Background: a robot's low base is covered on top, and an upper body stands over it on posts. Liquid that drips on this cover must not reach the electronics below. Datum: floor, midway between the drive wheels, front -y.

- Rests at z 185 on M4 pillars at (±120, -120) and (±120, 135), above an oval steel plate 400 x 450 with its top at z 175.
- Surrounding skirts leave an oval opening of 426 x 476.
- Passing through: hexagon posts, 22 over corners, at (±172, ±90); a plug socket, 28 across, at (-100, 184); a 32 pipe at (141, 103).
- Two brake levers, grips 10 thick, upright at x ±162, y 0; they pivot at z 70 and lean 8° outward. They also rock 9° fore and aft with the wheel arms, about y -96, z 62. Under each lies its brake, with a 24 V coil and a switch.
- A scanner surround, 92 wide, from y -229 to -134, lies flush in it.
- Low down under the rear edge: bare charging terminals at x ±28, y 225 to 233, and the plug of a docking camera at x 0, y 235. A second camera has its plug under the front edge, at x 0, y -235.
- Wiped with oxidising disinfectant. 500 a year.

A wide, shallow cover at 500 a year suits vacuum forming: 3.5 mm ABS sheet, about 3 mm after forming, on one cheap mould. ABS stands the wiping.

The main worry is liquid running through the holes. Each hole for a post, the socket, the pipe or a lever therefore has a collar formed round it, 5 mm wide and 4 mm high. The outer rim turns down 16 mm, to z 172, so run-off leaves outside the steel plate's edge. At the rear that alone is not enough: the rim's foot, at y 231 to 235, would drip on the charging terminals and the camera's plug. A bead 12 mm wide and 4 mm high therefore follows the rear rim, 6 mm inside its edge, from x -75 to 75, so that run-off leaves on either side of them; with 3 mm of sheet on both its sides, it cannot be as narrow as the collars. A drop that falls on the bead itself or on the 6 mm outside it can still go over the rim there, which stays a weak spot. The front rim drips on the second camera's plug, and the scanner surround leaves only 5 mm there, too little for a bead, so that plug must be sealed. The rim leans 4° to release from the mould, and its foot, 420 x 470 mm, still clears the skirts.

After forming, a router trims the rim and cuts the openings. Post holes are 24 mm, which gives the hexagons 1 mm all round. The lever slots are 33 x 58 mm and reach far enough outward for the lean; lengthwise, rocking takes the grips 27 mm from the middle, and the slots give 29. They are a weak spot: a collar stops what runs, but a drop that falls straight into a slot lands on the brake, whose coil and switch must therefore be sealed. The scanner's opening leaves 0.4 mm round the surround; since that lies flush, there is no collar here, and this gap stays a weak spot for drips too. Two low ribs, up to 7 mm high, stand beside the scanner.

The part in FreeCAD (millimetres):

```python
"""Base deck."""

import math

import FreeCAD as App
import Part
from FreeCAD import Vector

FLANK_R, CORNER_R = 550, 190
BASE = (240, 265)
WALL = 3  # all covers
DECK_Z, DECK_IN, DECK_DROP = 188, 31, 16
PLINTH, PLINTH_TURN, PLINTH_SPAN, PLINTH_H = (96, -168), 17, 62, 7
SURROUND_W, SURROUND_Y = 92, (-229, -134)
DECK_SCREWS = [(x, y) for x in (-120, 120) for y in (-120, 135)]
DECK_COLLAR = (5, 4)  # raised round posts and pipes to keep spills out: width, height
REAR_BEAD = (12, 4, 75)  # keeps run-off away from the charging terminals under the rear rim: width, height, half length
CLEAR = {3: 3.4, 4: 4.5, 5: 5.5, 6: 6.6, 8: 9}  # clearance holes, ISO 273 medium
POSTS = [(x, y) for x in (-172, 172) for y in (-90, 90)]
DUCT = (-100, 184)
DUCT_D = 32
TRACK = 400
LEVER_Z = -38
LEVER_GRIP = (10, 22)
LEVER_SLOT = (33, 58)
SPILL = (141, 103)
UP = Vector(0, 0, 1)
SIDES = (-1, 1)
XZ = App.Rotation(Vector(1, 0, 0), 90)  # normal -y
YZ = App.Rotation(Vector(1, 1, 1), 120)  # normal +x


def tan(degrees):
    return math.tan(math.radians(degrees))


def oval_centres(size):
    """Centres of the side flank, the corner and the end flank in the oval's +x, +y quarter."""
    side, end = Vector(size[0] - FLANK_R, 0, 0), Vector(0, size[1] - FLANK_R, 0)
    way = (side - end).normalize()
    reach = math.sqrt((FLANK_R - CORNER_R) ** 2 - (side - end).Length ** 2 / 4)
    return side, (side + end) * 0.5 + Vector(way.y, -way.x, 0) * reach, end


def oval(size, inset=0):
    side, corner, end = oval_centres(size)
    p, q = [c + (corner - c).normalize() * (FLANK_R - inset) for c in (side, end)]
    points = [(p.x, -p.y), (p.x, p.y), (q.x, q.y), (-q.x, q.y), (-p.x, p.y), (-p.x, -p.y), (-q.x, -q.y), (q.x, -q.y)]
    points = [Vector(x, y, 0) for x, y in points]
    edges = []
    for k, a in enumerate(points):
        b = points[(k + 1) % 8]
        radius = (CORNER_R if k % 2 else FLANK_R) - inset
        chord = b - a
        rise = radius - math.sqrt(radius ** 2 - chord.Length ** 2 / 4)
        middle = (a + b) * 0.5 + Vector(chord.y, -chord.x, 0).normalize() * rise
        edges.append(Part.Arc(a, middle, b).toShape())
    return Part.Wire(edges)


def outline(rows):
    """A closed wire through rows of (x, y) or (x, y, corner radius)."""
    corners = [Vector(row[0], row[1], 0) for row in rows]
    arcs, ends = [], []
    for k, row in enumerate(rows):
        p = corners[k]
        if len(row) == 2:
            arcs.append(None)
            ends.append((p, p))
            continue
        radius = row[2]
        a = (corners[k - 1] - p).normalize()
        b = (corners[(k + 1) % len(rows)] - p).normalize()
        half = a.getAngle(b) / 2
        first, last = p + a * (radius / math.tan(half)), p + b * (radius / math.tan(half))
        middle = p + (a + b).normalize() * (radius / math.sin(half) - radius)
        arcs.append(Part.Arc(first, middle, last).toShape())
        ends.append((first, last))
    edges = []
    for k, arc in enumerate(arcs):
        if arc:
            edges.append(arc)
        a, b = ends[k][1], ends[(k + 1) % len(rows)][0]
        if (b - a).Length > 1e-6:
            edges.append(Part.LineSegment(a, b).toShape())
    return Part.Wire(edges)


def oblong(size, radius, inset=0):
    x, y, r = size[0] / 2 - inset, size[1] / 2 - inset, radius - inset
    return outline([(x, -y, r), (x, y, r), (-x, y, r), (-x, -y, r)])


def section(rows):
    return Part.Face(outline(rows))


def beside(rows, wall):
    """The line that runs one wall to the right of rows."""
    ways = [Vector(b[0] - a[0], b[1] - a[1], 0).normalize() for a, b in zip(rows, rows[1:])]
    out = []
    for row, a, b in zip(rows, ways[:1] + ways, ways + ways[-1:]):
        p = Vector(row[0], row[1], 0) + Vector(a.y + b.y, -a.x - b.x, 0) * (wall / (1 + a.dot(b)))
        out.append((p.x, p.y, *(r + math.copysign(1, a.cross(b).z) * wall for r in row[2:])))
    return out


def swept(path, rows):
    """A section (inset, height) carried round a plan."""
    edge = path.Edges[0]
    start = edge.valueAt(edge.FirstParameter)
    inward = UP.cross(edge.tangentAt(edge.FirstParameter))
    if inward.dot(start) > 0:
        inward = inward * -1
    profile = outline(rows)
    profile.Placement = App.Placement(start, App.Rotation(UP, math.degrees(math.atan2(inward.y, inward.x))) * XZ)
    return path.makePipeShell([profile], True, True)


def filled(plan, rows):
    """The solid inside a section that is carried round a plan; the section's last row is its innermost."""
    core, low, high = rows[-1][0], rows[0][1], rows[-1][1]
    band = swept(plan(), [(core, low), *rows])
    middle = Part.Face(plan(core)).extrude(UP * (high - low))
    middle.translate(UP * low)
    return band.fuse(middle).removeSplitter()


def prism(rows, low, high, turn=App.Rotation()):
    solid = section(rows).extrude(UP * (high - low))
    solid.Placement = App.Placement(turn.multVec(UP * low), turn)
    return solid


def turned(rows):
    """A solid of revolution about z through rows of (radius, z)."""
    face = section(rows)
    face.Placement = App.Placement(Vector(0, 0, 0), XZ)
    solid = face.revolve(Vector(0, 0, 0), UP, 360)
    if solid.Volume < 0:
        solid.reverse()
    return solid


def placed(shape, x, y, z=0, angle=0):
    return shape.rotated(Vector(0, 0, 0), UP, angle).translated(Vector(x, y, z))


def mirrored(rows):
    """A whole outline from its +x half."""
    return rows + [(-row[0], *row[1:]) for row in reversed(rows)]


def bores(points, d, low, high):
    """Cylinders to take away: holes of d at points, from low to high."""
    return [Part.makeCylinder(d / 2, high - low, Vector(x, y, low)) for x, y in points]


def base_plan(inset=0):
    return oval(BASE, inset)


DECK_HOLES = [(POSTS, 24), ([DUCT, SPILL], DUCT_D + 0.6)]
LEVERS = [(s * (TRACK / 2 + LEVER_Z - LEVER_GRIP[0] / 2 - 2 + LEVER_SLOT[0] / 2), 0) for s in SIDES]  # the middles of their slots


def lever_slot(inset=0):
    return oblong(LEVER_SLOT, 6, inset)


def collar_rows(wall, inner):
    """A collar on the deck's top, as (inset from its hole, height)."""
    wide, high = DECK_COLLAR
    return beside([(-wide - 6, -8), (-wide, high, 4), (inner, high)], wall)


def deck_collar(d, wall):
    rows = collar_rows(wall, d / 2)
    return turned([(0, rows[0][1]), *((d / 2 - inset, *rest) for inset, *rest in rows)])


def deck_body(wall):
    """The base deck as a solid: its outside (0) or the room under it (one wall)."""
    foot = DECK_Z - DECK_DROP - 3 * wall
    foot_rows = [(-x, *rest) for x, *rest in beside([(-14, -8), (-9, PLINTH_H, 6), (0, PLINTH_H)], wall)]
    rib_rows = beside([(-12, -8), (-7, PLINTH_H - 1, 6), (5, PLINTH_H - 1, 6), (10, -8)], wall)
    (wide, high, end), near = REAR_BEAD, DECK_IN + 6
    bead_rows = beside([(near - 4, DECK_Z - 8), (near + high / 2, DECK_Z + high, 4), (near + wide - high / 2, DECK_Z + high, 4), (near + wide + 4, DECK_Z - 8)], wall)
    bead_ends = beside([(-end - 5, DECK_Z - 10), (4 - end, DECK_Z + 8), (end - 4, DECK_Z + 8), (end + 5, DECK_Z - 10)], wall)  # they lean like its sides

    # the seams of the round feet lie inside the rib
    plinth = prism(rib_rows, -PLINTH_SPAN / 2, PLINTH_SPAN / 2, YZ)
    round_foot = turned([(0, foot_rows[0][1]), *foot_rows])
    for s in SIDES:
        plinth = plinth.fuse(placed(round_foot, s * PLINTH_SPAN / 2, -3, 0, 180 if s > 0 else 0))
    plinth = plinth.removeSplitter()

    bead = swept(base_plan(), bead_rows).common(prism(bead_ends, -260, -200, XZ))  # only the rear

    pieces = [bead]
    pieces += [placed(plinth, s * PLINTH[0], PLINTH[1], DECK_Z, s * PLINTH_TURN) for s in SIDES]
    for points, d in DECK_HOLES:
        collar = deck_collar(d, wall)
        for x, y in points:
            # the spill pipe's collar runs into a post's: their seams lie where they meet
            to = POSTS[-1] if (x, y) == SPILL else SPILL
            pieces.append(placed(collar, x, y, DECK_Z, math.degrees(math.atan2(to[1] - y, to[0] - x))))
    lever_collar = filled(lever_slot, collar_rows(wall, 4))
    pieces += [placed(lever_collar, x, y, DECK_Z) for x, y in LEVERS]

    body = filled(base_plan, beside([(DECK_IN + (foot - DECK_Z) * tan(4), foot), (DECK_IN, DECK_Z, 5), (DECK_IN + 10, DECK_Z)], wall))
    for piece in pieces:
        body = body.fuse(piece).removeSplitter()
    return body


def surround_rows(grow=0):
    (front, rear), x = SURROUND_Y, SURROUND_W / 2 + grow
    return mirrored([(x, front - grow, 2 + grow), (x, rear + grow, 2 + grow)])


deck = deck_body(0).cut(deck_body(WALL))

low = DECK_Z - WALL - 2
cuts = [prism(surround_rows(0.4), low, low + 2 * WALL)]
cuts += bores(DECK_SCREWS, CLEAR[4], low, low + 2 * WALL)
slot = Part.Face(lever_slot()).extrude(UP * (WALL + DECK_COLLAR[1]))
cuts += [placed(slot, x, y, DECK_Z - WALL) for x, y in LEVERS]
for points, d in DECK_HOLES:
    cuts += bores(points, d, DECK_Z - WALL, DECK_Z + DECK_COLLAR[1])
for tool in cuts:
    deck = deck.cut(tool)

result = deck.removeSplitter()
Part.show(result)
```
